The front end of a servo motor's stator needs a part that keeps twelve needle-wound coils off the iron and in shape. Heights are measured from the iron's end face, radii from the axis.

- The iron has a 33 mm bore and twelve teeth 4.5 mm wide, with slots from radius 17.4 to 24.5 mm at the tooth roots and 2 mm mouths.
- Slot liners 0.25 mm thick line the slots and stand out 2.5 mm. That creepage must be kept.
- Coils of 0.5 mm wire lie between radius 18.2 and 24.25 mm and build up 3.2 mm at the outside.
- A rotor 32.3 mm across passes through the bore.
- The housing around it is bored 55 mm. Inside radius 20.7 mm a bearing boss stands at height 8.5 mm.
- Winding up to 140 °C, class F, then varnish.
- 20,000 a year.

The wire pulls hard on this part while it is wound, and the part then lives at 140 °C. PPS-GF40 stands both and moulds well in thin walls.

The base repeats the iron's own outline up to 2.5 mm, so the liners stand beside it at full height and locate it. On each tooth a saddle rises to 3.5 mm. Its edges are rounded to 1 mm, so the wire bends without damage to its enamel. The saddles are cored from below, which leaves side walls of 1.1 mm in place of a 4.5 mm block that would sink.

An outer wall, 1.3 mm thick at its foot and 8.5 mm high, keeps the coils from spreading outward; they build up to 6.7 mm. Inner flanges 7 mm high hold them off the rotor and stay 1.5 mm below the boss. Gaps of 2 mm between the flanges let the needle through. The bore is 33.2 mm, just behind the iron's. Walls have 0.6° of draft.

CAD program (CadQuery, mm):

```python
"""End insulator."""

from math import atan2, cos, degrees, hypot, radians, sin, tan
import cadquery as cq

SLOTS = 12
SLOT_PITCH = 360 / SLOTS
TOOTH_W, SLOT_MOUTH, SLOT_TOP, SLOT_R = 4.5, 2, 17.4, 0.6
TOOTH_ROOT, FLOOR_R = 24.5, 3  # each half of a slot's floor is square to its tooth
LINER_T, LINER_OVER = 0.25, 2.5
COIL_FROM = 18.2
COIL_TO = TOOTH_ROOT - LINER_T
SADDLE_R, SADDLE_CORE = 1, (COIL_TO - COIL_FROM, 2.3, 2.3)
SADDLE_H = LINER_OVER + SADDLE_R
INSULATOR_ID, INSULATOR_DRAFT, OUTER_WALL_T, OUTER_WALL_H, INNER_WALL_H, COIL_STOP_W = 33.2, 0.6, 1.3, 8.5, 7, 3
INSULATOR_R = 0.3
POST_ID = 29.8


def polar(r, angle):
    return r * cos(radians(angle)), r * sin(radians(angle))


def turned_by(point, angle):
    return polar(hypot(*point), degrees(atan2(point[1], point[0])) + angle)


def slope(angle):
    return tan(radians(angle))


def outline(points):
    """A closed sketch through corners (a, b) or (a, b, radius)."""
    sketch = cq.Sketch().polygon([p[:2] for p in (*points, points[0])])
    for a, b, radius in (p for p in points if len(p) == 3):
        sketch = sketch.reset().vertices(cq.selectors.NearestToPointSelector((a, b, 0))).fillet(radius)
    return sketch.reset()


def slot_half_width(x):
    """Across a slot that lies on +x, to the flank of its tooth."""
    return x * slope(SLOT_PITCH / 2) - TOOTH_W / 2 / cos(radians(SLOT_PITCH / 2))


def slot_side():
    """One side of a slot, from the root of its tooth to its mouth."""
    root = turned_by((TOOTH_ROOT, -TOOTH_W / 2), SLOT_PITCH / 2)
    return [(SLOT_TOP, SLOT_MOUTH / 2), (SLOT_TOP, slot_half_width(SLOT_TOP), SLOT_R), (*root, SLOT_R)]


def floor_corner():
    """Where the two halves of a slot's floor meet."""
    return TOOTH_ROOT / cos(radians(SLOT_PITCH / 2)), 0, FLOOR_R


def mirrored(corners, *middle):
    return [*corners, *middle, *[(p[0], -p[1], *p[2:]) for p in corners[::-1]]]


SLOT = mirrored([(POST_ID / 2 - 0.5, SLOT_MOUTH / 2), *slot_side()], floor_corner())


def around(body, start=0):
    """Copies of a body, one for each slot or tooth."""
    shape = body.val()
    return cq.Workplane("XY").polarArray(0, start, 360, SLOTS).eachpoint(lambda loc: shape.moved(loc))


def twelve_sides(beyond):
    """The slots' floors, or an outline so far beyond them."""
    corner_r = (TOOTH_ROOT + beyond) / cos(radians(SLOT_PITCH / 2))
    return outline([(*polar(corner_r, (i + 0.5) * SLOT_PITCH), FLOOR_R + beyond) for i in range(SLOTS)])


def saddle_cores():
    length, width, height = SADDLE_CORE
    r, straight = width / 2, (length - width) / 2
    core = (
        cq.Workplane("XY", origin=((COIL_FROM + COIL_TO) / 2, 0, 0))
        .moveTo(-straight, -r)
        .lineTo(straight, -r)
        .threePointArc((length / 2, 0), (straight, r))
        .lineTo(-straight, r)
        .threePointArc((-length / 2, 0), (-straight, -r))
        .close()
        .extrude(height, taper=2)
        .faces(">Z")
        .edges()
        .fillet(2 * INSULATOR_R)
    )
    return around(core)


flange_bore = INSULATOR_ID

# the sheets' own outline, as high as the liners
slot = cq.Workplane("XY").placeSketch(outline(SLOT)).extrude(LINER_OVER)
part = (
    cq.Workplane("XY")
    .placeSketch(twelve_sides(OUTER_WALL_T).circle(INSULATOR_ID / 2, mode="s"))
    .extrude(LINER_OVER)
    .cut(around(slot, SLOT_PITCH / 2))
)

# outer wall and a flange on each tooth tip keep the coil ends in
above_liners = cq.Workplane("XY", origin=(0, 0, LINER_OVER))
wall = above_liners.placeSketch(twelve_sides(OUTER_WALL_T)).extrude(
    OUTER_WALL_H - LINER_OVER, taper=INSULATOR_DRAFT
)
coil_space = above_liners.placeSketch(twelve_sides(0)).extrude(
    OUTER_WALL_H - LINER_OVER, taper=-INSULATOR_DRAFT
)
part = part.union(wall).cut(coil_space)

stop_root = SLOT_TOP / cos(radians(SLOT_PITCH / 2)) - COIL_STOP_W / 2 * slope(SLOT_PITCH / 2)
flange_outline = outline(mirrored([
    turned_by((POST_ID / 2, SLOT_MOUTH / 2), -SLOT_PITCH / 2),
    turned_by((SLOT_TOP, SLOT_MOUTH / 2), -SLOT_PITCH / 2),
    (stop_root, -COIL_STOP_W / 2, INSULATOR_R),
    (COIL_FROM, -COIL_STOP_W / 2),
])).circle(flange_bore / 2, mode="s")
flange = above_liners.placeSketch(flange_outline).extrude(INNER_WALL_H - LINER_OVER, taper=INSULATOR_DRAFT)
part = part.union(around(flange))

# a rounded saddle on each tooth, cored from below
crown = (
    cq.Workplane("YZ", origin=(SLOT_TOP - 0.4, 0, LINER_OVER))
    .slot2D(TOOTH_W, 2 * SADDLE_R)
    .extrude(TOOTH_ROOT - SLOT_TOP + 0.8)
)
part = part.union(around(crown))
part = (
    part.edges()
    .filter(
        lambda e: LINER_OVER + SADDLE_R / 4 <= e.Center().z <= SADDLE_H + SADDLE_R / 4
        and e.Length() < TOOTH_W
    )
    .fillet(INSULATOR_R)
)
result = part.cut(saddle_cores())
```
